When the vehicle backs into a post, something must take the knock before the switches on its rear wall do. Design the bar for that.

It spans two tow plates of 6061-T6, 10 mm thick and 76 mm high net of their towing eyes, whose inner faces are 420 mm apart. Measured from the rear wall, its axis lies 61 mm back, 465 mm above the floor. Handles and sockets stand out 40 mm from the wall, and the plates end at 84 mm, and 19 mm below the bar's axis, so the bar may be up to 38 mm across.

The worst push is 8.2 kN at mid-span, the peak pull of both tracks. It may take a small set then, but must not collapse onto the controls. It is welded to aluminium plates, and lives in mud and rain. We need 20 a year.

A round tube has no edge to catch on and needs only two saw cuts. I take 35 by 3 mm in 6061-T6, which welds to the plates, cut to 420 mm so that it butts against both inner faces. Its front stands 61 − 17.5 = 43.5 mm from the wall, just behind the handles.

Beside the welds this alloy keeps only about 110 MPa. The tube's ends would yield at roughly 0.34 kNm, but the plates that hold them give way first, at 76 × 10² / 4 mm³ × 110 MPa = 0.21 kNm. The middle must then carry 8.2 × 0.42 / 4 − 0.21 = 0.65 kNm. At the 240 MPa of the unwelded tube, its section modulus of 2,225 mm³ starts to yield at 0.53 kNm; it folds only when the whole section yields, at 3,081 mm³ × 240 MPa = 0.74 kNm. So it takes a slight set in the middle and at the plates, and does not fold. The margin is thin.

The model, in build123d:

```python
"""Guard tube. Stands further back than the buttons, handles and socket of the rear wall.

Drawn about its own axis: z runs across the vehicle, and the origin is at mid-span.
"""

from build123d import *

HULL_X = 210
POST_D = 35
POST_WALL = 3


def outline(points, plane=Plane.XY):
    """A face through (u, v) or (u, v, corner radius)."""
    if sum(a[0] * b[1] - b[0] * a[1] for a, b in zip(points, [*points[1:], points[0]])) < 0:
        points = points[::-1]
    with BuildSketch() as sketch:
        Polygon(*[p[:2] for p in points], align=None)
        for u, v, *radius in points:
            if radius:
                fillet(sketch.vertices().sort_by_distance((u, v, 0))[0], radius[0])
    return plane * sketch.sketch


def half_section(points):
    """The profile of a turned piece through (r, z) or (r, z, chamfer)."""
    corners = []
    for k, (r, z, *chamfered) in enumerate(points):
        if not chamfered:
            corners.append((r, z))
            continue
        for other in (points[k - 1], points[(k + 1) % len(points)]):
            way = (Vector(*other[:2]) - Vector(r, z)).normalized() * chamfered[0]
            corners.append((r + way.X, z + way.Y))
    return outline(corners, Plane.XZ)


bore = POST_D - 2 * POST_WALL
outside = POST_D
z0 = -HULL_X
z1 = HULL_X

with BuildPart() as part:
    revolve(half_section([(bore / 2, z0), (outside / 2, z0), (outside / 2, z1), (bore / 2, z1)]), Axis.Z)

result = part.part
```
